An arm holds one motor of a four-rotor aircraft. Datum: aircraft centre, x along the arm, z up; mm. Two per aircraft, 1,000 a year.

- Root: lies in a channel 30.06 wide and is clamped between plates out to x = 75. M3 bolts pass at x = 42 and 58, and an M3 screw at (33.9, -11.3).
- A fixed M3 screw stands at x = 21.6. The arm must slide off outward while it stays.
- Neighbouring arms, also 30 wide, point out from the same centre at right angles, on the same level.
- Motor on top at x = 198: M3 screws from below at ±6.7 in x and y from its axis. Their heads must not stand proud. A central screw with a 7 washer must be removable from below.
- The rotor is 34.5 across; a knock at the outer corner on the -y side must meet the arm first.
- Loads: 26 N up and 0.43 N m about the motor's axis. Tip rise 1.5 at most.
- Mass 55 g at most.

Stiffness against mass decides this part. A solid 30 x 6 mm bar would weigh over 90 g. Five pockets from the underside leave a 1 mm top skin, two rails and cross ribs, and bring it under 50 g. The rails taper outward as the moment falls.

At the clamp's edge 26 N x 123 mm gives about 52 MPa, and the tip rises about 1 mm. I choose 7075-T6 so that the arm yields only near 240 N at the tip.

It is milled from below in one set-up, with 3.5 mm pocket corners, and black anodised. A 4 mm slot open at the root lets the arm slide off its fixed screw. The root starts at x = 17, so that its corners clear the neighbouring arms.

Under the motor a 26 mm recess leaves a 3.5 mm floor and sinks the screw heads. An 8 mm hole passes the central screw and its washer. The horn at -y reaches x = 217.4, beyond the rotor.

The model, in CadQuery:

```python
"""Mirrored arm."""

import math
import cadquery as cq

MOTOR_XY = 140                                  # the motors stand on a square of twice this
MOTOR_AT = MOTOR_XY * math.sqrt(2)              # along an arm, from the centre
ARM_W, ARM_T, ARM_HORN = 30, 6, 218
ARM_ROOT, ROOT_SLOT = 17, 4                     # the slot's end stops on the stack screw, and an arm slides out alone
ARM_POCKETS = [(25.5, 38.5, 16.5, 16.5), (45.5, 54.5, 25, 24), (61.5, 100, 22, 23), (102, 141, 23, 24.5), (143, 183, 24.5, 26)]    # from, to, and the width at each
SKIN, ARM_POCKET_R = 1, 3.5                     # over the pockets, and in their corners
RECESS_D, MOTOR_FLOOR = 26, 3.5                 # sinks the motor's screws
ARM_BOLTS = (42, 58)                            # along an arm
M3_HOLE = 3.2
LEAD_IN = 0.3
RELIEF_D = 8                                    # under the shaft screw
STACK = 30.5                                    # the standard 30.5 mm M3 board pattern
MID_POST = (16, 32)
FOOT_PCD = 19                                   # the standard motor foot: 4 x M3 on a 19 mm circle


def on_arm(along, across=0, heading=45):
    """x and y of a place on an arm; across counts anticlockwise."""
    c, s = math.cos(math.radians(heading)), math.sin(math.radians(heading))
    return along * c - across * s, along * s + across * c


def four(x, y):
    return [(x, y), (-x, y), (-x, -y), (x, -y)]


def rounded(corners):
    """The outline through corners (x, y, radius), each rounded by its radius."""
    points, turns = [cq.Vector(x, y) for x, y, _ in corners], []
    for k, (point, (_, _, r)) in enumerate(zip(points, corners)):
        back, on = (points[k - 1] - point).normalized(), (points[(k + 1) % len(points)] - point).normalized()
        half = math.acos(back.dot(on)) / 2
        reach = r / math.tan(half)
        turns.append((point + back * reach, point + (back + on).normalized() * (r / math.sin(half) - r), point + on * reach))
    at = turns[0][0]
    outline = cq.Workplane("XY").moveTo(at.x, at.y)
    for start, middle, end in turns:
        if (start - at).Length > 1e-6:
            outline = outline.lineTo(start.x, start.y)
        outline = outline.threePointArc(middle, end)
        at = end
    return outline.close()


ROOT_HOLES = [*[(along, 0) for along in ARM_BOLTS], on_arm(*MID_POST, -45)]      # along and across an arm
FOOT_HOLES = four(*on_arm(FOOT_PCD / 2))


def lead_in(points, d):
    """Cones that chamfer holes of this diameter where they open in the underside."""
    cone = cq.Solid.makeCone(d / 2 + LEAD_IN, d / 2, LEAD_IN)
    return cq.Workplane("XY").pushPoints(points).eachpoint(lambda loc: cone.moved(loc))


def make_arm():
    """Along +x from the aircraft's centre; a horn at +y guards the motor. Two rails, which taper outward, and cross ribs stand under a flat skin."""
    half, r = ARM_W / 2, ROOT_SLOT / 2
    slot_end = STACK / math.sqrt(2) + M3_HOLE / 2
    root = [(ARM_ROOT, half, 1.5), (ARM_ROOT, r, 1), (slot_end, r, r), (slot_end, -r, r), (ARM_ROOT, -r, 1), (ARM_ROOT, -half, 1.5)]
    arm = (
        rounded(root + [(MOTOR_AT + half, -half, half), (MOTOR_AT + half, 6, 10), (ARM_HORN, half, 0.8)])
        .extrude(ARM_T)
        .faces("<Z").edges().chamfer(LEAD_IN)
    )
    for start, end, near, far in ARM_POCKETS:
        pocket = rounded([(x, w / 2, ARM_POCKET_R) for x, w in ((start, near), (start, -near), (end, -far), (end, far))])
        arm = arm.cut(pocket.extrude(ARM_T - SKIN))
    arm = arm.cut(cq.Workplane("XY").pushPoints(ROOT_HOLES).circle(M3_HOLE / 2).extrude(ARM_T))
    arm = arm.cut(lead_in(ROOT_HOLES, M3_HOLE))
    motor = cq.Workplane("XY", origin=(MOTOR_AT, 0, 0))
    return (
        arm
        .cut(motor.circle(RECESS_D / 2).extrude(ARM_T - MOTOR_FLOOR))
        .cut(motor.circle(RELIEF_D / 2).extrude(ARM_T))
        .cut(motor.pushPoints(FOOT_HOLES).circle(M3_HOLE / 2).extrude(ARM_T))
    )


result = make_arm().mirror("XZ")
```
